An air cylinder lifts a guided tool head. Its rod ends in a swivelling eye, and your part ties that eye to the head's 10 mm thick foot plate.

The pull is 2.5 kN at most, straight up. The eye is 50 mm across, its ball is 25 mm wide, and it takes a 20 mm pin, 60 mm long. The pin's axis is horizontal, 36 mm above the plate. The plate has two 11 mm holes, 45 mm apart along the pin's direction and centred under the eye; screws come from below. Guide-shaft feet stand 41 mm to either side, measured across the pin. The pin must not work loose over two-shift use. We make six a year.

I make a solid fork, 64 x 45 x 60 mm, sawn from 7075 flat bar and slotted. The slot is 26 mm wide, half a millimetre clear of the ball on each side, and its floor lies 8 mm up, which leaves 3 mm under the eye.

That gives two cheeks of 19 mm. Each screw hole lies under the middle of a cheek, so the M10 threads run up into full material. They are 17.5 mm deep, and the drilled hole stops 4 mm short of the pin.

Both pin holes are reamed in line, 0.02 mm under size, so the pin is pressed in and the eye turns on it. The pin ends 2 mm inside each outer face, so it bears on 17 mm of each cheek. Stress is no concern: 2.5 kN on two 17 x 20 mm seats is 3.7 MPa. The slot's mouth has 1 mm chamfers to guide the eye in.

The part in FreeCAD (millimetres):

```python
"""Clevis."""

import FreeCAD as App
import Part
from FreeCAD import Vector

CLEVIS = (64, 45, 60)
CLEVIS_GAP = 26
CLEVIS_FLOOR = 8
CLEVIS_PIN_Z = 36
CLEVIS_SCREWS = 45
DOWEL_FIT = 0.02
PITCH = {3: 0.5, 4: 0.7, 5: 0.8, 6: 1, 8: 1.25, 10: 1.5, 12: 1.75, 16: 2}
CORE = {3: 2.5, 4: 3.3, 5: 4.2, 6: 5, 8: 6.8, 10: 8.5, 12: 10.2, 16: 14}
LEAD_IN = 0.5
X = Vector(1, 0, 0)
Z = Vector(0, 0, 1)
SIDES = (1, -1)


def pair(dx):
    return [Vector(i * dx / 2, 0, 0) for i in SIDES]


def drill(part, points, out, d, depth, lead=0):
    """Holes that go in against out, with a lead-in if given."""
    for point in points:
        part = part.cut(Part.makeCylinder(d / 2, depth, point, -out))
        if lead:
            part = part.cut(Part.makeCone(d / 2 + lead, d / 2, lead, point, -out))
    return part


def tap(part, points, out, d, depth):
    """Blind threads, drilled three pitches deeper."""
    part = drill(part, points, out, d, depth)
    return drill(part, points, out, CORE[d], depth + 3 * PITCH[d])


def make_clevis():
    length, width, h = CLEVIS
    part = Part.makeBox(length, width, h, Vector(-length / 2, -width / 2, 0))
    part = part.cut(Part.makeBox(CLEVIS_GAP, width, h, Vector(-CLEVIS_GAP / 2, -width / 2, CLEVIS_FLOOR)))
    edges = [
        e for e in part.Edges
        if abs(e.CenterOfMass.z - h) < 1e-4 and abs(abs(e.CenterOfMass.x) - CLEVIS_GAP / 2) < 1e-4
    ]
    part = part.makeChamfer(1, edges)
    part = drill(part, [Vector(length / 2, 0, CLEVIS_PIN_Z)], X, 20 - DOWEL_FIT, length, LEAD_IN)
    part = tap(part, pair(CLEVIS_SCREWS), -Z, 10, 17.5)
    return part


result = make_clevis()
Part.show(result)
```
